This part holds and guides five suction darts on a toy launcher. Distances run forward from the breech's front face, in mm.

- Five darts on a ring of radius 10.8, one on top.
- At each, the breech has a spigot 6.7 across and 1 high, inside a ring 9.17 across and 2.5 high. All five must go on together, by hand.
- One 2.6 x 8 screw from behind, in the middle; its seat ends at 3.
- In each barrel a spring of 6.3 outside diameter drives a 6.3 pusher ring, which must stop with its front at 25 and stay inside.
- Dart stems are 5.5 thick and must enter easily. Their rubber sleeves start at 36.
- A 3 mm aiming LED with a 3.8 flange shines forward from the middle; its leads must get out.
- Each spring: 4.9 N, 34 mJ. 100,000 a year.

Five separate tubes would mean five joints to line up, so I mould the cluster in one piece of ABS, with a collar 17 mm from the breech as the parting line.

Each chamber tapers from 6.94 mm at the breech to 6.5 mm at 25 mm, so its core pin draws out backwards. There it narrows to 5.7 mm. That ledge stops the 6.3 mm pusher, while the 5.5 mm stem passes. The muzzle ends at 30 mm, clear of the rubber sleeves, with a 0.6 mm cone to lead the dart in and a slot in its outer side.

The barrels are 10 mm thick at the collar. Their tails taper to 8.93 mm, which leaves a 1 mm wall and 0.24 mm of room on both spigot and ring, enough for all five to start at once. Webs 1.8 mm thick tie each barrel to a 7 mm core. The core takes the screw from behind and the LED in front, with a slot for the leads.

The part in CadQuery (millimetres):

```python
"""Barrels."""

import math
import cadquery as cq

DRAFT = 1
LEAST_DRAFT = 0.6
CORNER, ROOT = 0.8, 0.4  # inside radius where two walls meet, and at the root of a rib or boss
WALL = 1.6
GLUE_GAP = 0.06
PILOT = 2.1
END_PLAY, LEAD_IN = 0.2, 0.3
LED_FLANGE = 3.8
BARRELS = 5
BARREL_RING = 10.8
BARREL_D = 10
BARREL_TAIL_D = 9.4
MUZZLE = 30
BARREL_COLLAR = 17
COLLAR_LIP = 0.4
COLLAR_RIM = 0.45
MUZZLE_SLOT = (1.8, 4.5)
STEM_D = 5.5
BARREL_BAND = 13.5
BARREL_RIB = 1.2
BARREL_SOCKET_H = 2.5
MUZZLE_LEAD = 0.6
CHAMBER = 6.5
CHAMBER_L = 25
CORE_D, CORE, AIM_LED_W = 7, (3, 27), 25


def polar(origin, length, degrees):
    return origin[0] + length * math.cos(math.radians(degrees)), origin[1] + length * math.sin(math.radians(degrees))


def slope(degrees):
    return math.tan(math.radians(degrees))


def belt(plane, r):
    """The outline of a belt round the barrels, at r from their axes."""
    for k in range(BARRELS):
        angle = 90 + 360 * k / BARRELS
        centre = polar(ORIGIN, BARREL_RING, angle)
        start, middle, end = [polar(centre, r, angle + turn) for turn in (-180 / BARRELS, 0, 180 / BARRELS)]
        plane = plane.lineTo(*start) if k else plane.moveTo(*start)
        plane = plane.threePointArc(middle, end)
    return plane.close()


def prism(u0, u1, v0, v1, w0, w1, draft):
    """A rectangle extruded from w0 to w1, narrowing by the draft."""
    inset = abs(w1 - w0) * slope(draft)
    return (
        cq.Workplane("XY", origin=((u0 + u1) / 2, (v0 + v1) / 2, w0))
        .rect(u1 - u0, v1 - v0)
        .workplane(offset=w1 - w0)
        .rect(u1 - u0 - 2 * inset, v1 - v0 - 2 * inset)
        .loft(ruled=True)
    )


def post(d, at, w0, w1, draft=DRAFT):
    """A round post, d across at w0, narrowing by the draft."""
    height = abs(w1 - w0)
    way = cq.Vector(0, 0, math.copysign(1, w1 - w0))
    return cq.Workplane(obj=cq.Solid.makeCone(d / 2, d / 2 - height * slope(draft), height, cq.Vector(*at, w0), way))


def pilot(at, w0, w1):
    """The cored hole of a tapping screw, which enters at w0."""
    return post(PILOT + 0.05, at, w0, w1, 0.5)


def lead_in(d, at, w, way, size=LEAD_IN):
    """The cone at the mouth of a bore that runs from w in the given sense."""
    return post(d + 2 * size, at, w, w + way * (size + 0.1), 45)


def around(body, count):
    solid = body.solids().val()
    turns = [solid.rotate(cq.Vector(0, 0, 0), cq.Vector(0, 0, 1), 360 * k / count) for k in range(count)]
    return cq.Workplane(obj=cq.Compound.makeCompound(turns))


def inside_corners(part):
    """The sharp inside edges of a moulding, but for those of steps too low for a radius."""
    found = []
    for edge in part.Edges():
        faces = edge.ancestors(part, "Face").Faces()
        if len(faces) != 2 or min(face.Area() for face in faces) <= CORNER * edge.Length():
            continue
        middle = edge.positionAt(0.5)
        a, b = [face.normalAt(middle) for face in faces]
        # beside an inside edge there is material, beside an outside edge there is air
        if a.cross(b).Length > 0.7 and part.isInside(middle + (a - b) * 0.01):
            found.append(edge)
    return found


def at_root(edge):
    z = edge.positionAt(0.5).z
    return z > BARREL_BAND + 0.1 or edge.distance(cq.Vertex.makeVertex(0, 0, z)) < CORE_D / 2


ORIGIN = (0, 0)
BARREL_AT = (0, BARREL_RING)
CHAMBER_MOUTH = CHAMBER + 2 * CHAMBER_L * slope(0.5)

slot_w, slot_l = MUZZLE_SLOT
barrel = (
    post(BARREL_D, BARREL_AT, BARREL_COLLAR, MUZZLE, LEAST_DRAFT)
    .union(post(BARREL_TAIL_D, BARREL_AT, BARREL_BAND, 0))
    .union(post(BARREL_D, BARREL_AT, BARREL_COLLAR, BARREL_BAND))
)
for end in CORE:  # web to the core
    barrel = barrel.union(prism(-0.9, 0.9, 2.8, BARREL_RING - 4, BARREL_COLLAR, end, LEAST_DRAFT))

collar_r, collar_h = BARREL_D / 2 + COLLAR_RIM, COLLAR_LIP + WALL
collar = belt(cq.Workplane("XY", origin=(0, 0, BARREL_COLLAR + COLLAR_LIP)), collar_r)
collar = belt(collar.workplane(offset=-collar_h), collar_r - collar_h * slope(DRAFT)).loft(ruled=True)

cluster = around(barrel, BARRELS).union(collar)
for end in CORE:
    cluster = cluster.union(post(CORE_D, ORIGIN, BARREL_COLLAR, end, LEAST_DRAFT))
cluster = cq.Workplane(obj=cluster.solids().val())
cluster = cluster.newObject([edge for edge in inside_corners(cluster.val()) if at_root(edge)]).fillet(ROOT)

rib = prism(-BARREL_RIB / 2, BARREL_RIB / 2, BARREL_RING, BARREL_RING + BARREL_D / 2 + 0.15, BARREL_COLLAR, BARREL_SOCKET_H + END_PLAY, LEAST_DRAFT)
slot = prism(-slot_w / 2, slot_w / 2, BARREL_RING, BARREL_RING + BARREL_D, MUZZLE, MUZZLE - slot_l, DRAFT)
led_socket = cq.Workplane("XY", origin=(0, 0, AIM_LED_W)).circle((LED_FLANGE + GLUE_GAP) / 2).extrude(CORE[1] - AIM_LED_W)
cluster = (
    cluster.union(around(rib, BARRELS))
    .cut(around(post(CHAMBER_MOUTH, BARREL_AT, 0, CHAMBER_L, 0.5), BARRELS))
    .cut(around(post(STEM_D + 0.2, BARREL_AT, CHAMBER_L, MUZZLE, -0.5), BARRELS))
    .cut(around(lead_in(STEM_D + 0.3, BARREL_AT, MUZZLE, -1, MUZZLE_LEAD), BARRELS))
    .cut(around(slot, BARRELS))
    .cut(pilot(ORIGIN, CORE[0], BARREL_COLLAR - 1))
    .cut(led_socket)  # socket of the aiming LED
    .cut(post(3.4, ORIGIN, AIM_LED_W, BARREL_COLLAR + 0.6))
    .cut(prism(-1.1, 1.1, -CORE_D, 0, CORE[1], BARREL_COLLAR + 0.8, LEAST_DRAFT))  # way out for its leads
)

result = cluster
```
